A sensor board on a robot's moving column needs a housing that keeps out foundry spray and screens it. The seat is 162 × 148 mm, with four M6 threads 90 × 116 mm apart, centred 8 mm off the seat's centre to one side. The board is 104 mm square, on M3 posts 92 mm apart, centred 14 mm off to the same side. Seven cables come up through a sealed entry of 24 × 100 mm, centred 54 mm off to the other side, and loop to 65 mm above the seat. Two M20 × 1.5 service sockets go in one long wall, 34 mm up. A lid closes the top with M4 screws 142 × 128 mm apart. 800 a year.

Sockets, posts and lid need threads in the walls and the floor, which thin folded sheet doesn't offer. I mill the box from a block of 6061-T6, 156 × 142 × 78 mm. Most of the block becomes chips, but 800 a year hardly carry a die-casting tool.

The walls are 5 mm, which gives the M20 × 1.5 threads just over three turns, and the floor is 6 mm. The 72 mm deep room has corners of 22 mm radius. They leave metal for the lid's screws, 6.3 mm from each screw's centre to the room. With a 10 mm radius the M4 threads would break through. The large radius also lets a thick, stiff cutter reach the floor. The cable slot lies beside the board, 4 mm from its edge.

The part in FreeCAD (millimetres):

```python
"""Electronics box."""

import math
import FreeCAD as App
import Part
from FreeCAD import Vector

PITCH = {3: 0.5, 4: 0.7, 5: 0.8, 6: 1, 8: 1.25, 10: 1.5, 12: 1.75, 16: 2, 20: 2.5, 24: 3}  # ISO 261, coarse
CLEARANCE = {3: 3.4, 4: 4.5, 5: 5.5, 6: 6.6, 8: 9, 10: 11, 12: 13.5, 16: 17.5, 24: 26}  # ISO 273, medium


def grid(w, h, about=(0, 0)):
    """Spots at the corners of a rectangle."""
    return tuple((about[0] + a * w / 2, about[1] + b * h / 2) for a, b in ((1, 1), (-1, 1), (-1, -1), (1, -1)))


RDC_BOX = (156, 142, 78)
RDC_WALL = 5
RDC_FLOOR = 6
RDC_BOLTS = grid(90, 116, (-8, 0))
RDC_SLOT_X, RDC_SLOT = 54, (24, 100)
RDC_CORNER, RDC_ROOM_R = 10, 22
LID_BOLTS = grid(142, 128)
BOARD_X = -14
BOARD_HOLES = grid(92, 92, (BOARD_X, 0))
SERVICE_PORTS = ((5, 34), (-36, 34))
RDC_ROOM = (RDC_BOX[0] - 2 * RDC_WALL, RDC_BOX[1] - 2 * RDC_WALL, RDC_ROOM_R)


def slab(w, h, r, z0, z1, x=0):
    """A block from z0 to z1, centred on (x, 0), with upright edges of radius r."""
    block = Part.makeBox(w, h, z1 - z0, Vector(x - w / 2, -h / 2, z0))
    upright = [e for e in block.Edges if e.BoundBox.ZLength > (z1 - z0) / 2]
    return block.makeFillet(r, upright)


def tapped(d, depth, point=140):
    """A blind tapped hole below the origin. point: the drill's angle."""
    r = round(d - PITCH[d], 2) / 2
    drilled = depth + 3 * PITCH[d]
    tip = r * math.tan(math.radians(90 - point / 2))
    corners = [(0, 0), (d / 2, 0), (d / 2, -depth), (r, -depth), (r, -drilled), (0, -drilled - tip), (0, 0)]
    profile = Part.Face(Part.makePolygon([Vector(x, 0, z) for x, z in corners]))
    return profile.revolve(Vector(0, 0, 0), Vector(0, 0, 1), 360)


blank = slab(*RDC_BOX[:2], RDC_CORNER, 0, RDC_BOX[2])

# Room
cuts = [slab(*RDC_ROOM, RDC_FLOOR, RDC_BOX[2] + 1)]

# Lid
lid_hole = tapped(4, 11)
cuts += [lid_hole.translated(Vector(x, y, RDC_BOX[2])) for x, y in LID_BOLTS]

# Cable entry
cuts.append(slab(*RDC_SLOT, 6, -1, RDC_FLOOR + 0.5, RDC_SLOT_X))

# Screws
cuts += [Part.makeCylinder(CLEARANCE[6] / 2, RDC_FLOOR + 2, Vector(x, y, -1)) for x, y in RDC_BOLTS]

# Board posts
cuts += [Part.makeCylinder(3 / 2, RDC_FLOOR + 2, Vector(x, y, -1)) for x, y in BOARD_HOLES]

# Service ports
cuts += [Part.makeCylinder(20 / 2, RDC_WALL + 2, Vector(x, RDC_BOX[1] / 2 + 1, z), Vector(0, -1, 0))
         for x, z in SERVICE_PORTS]

piece = blank
for cut in cuts:
    piece = piece.cut(cut)

result = piece
Part.show(result)
```
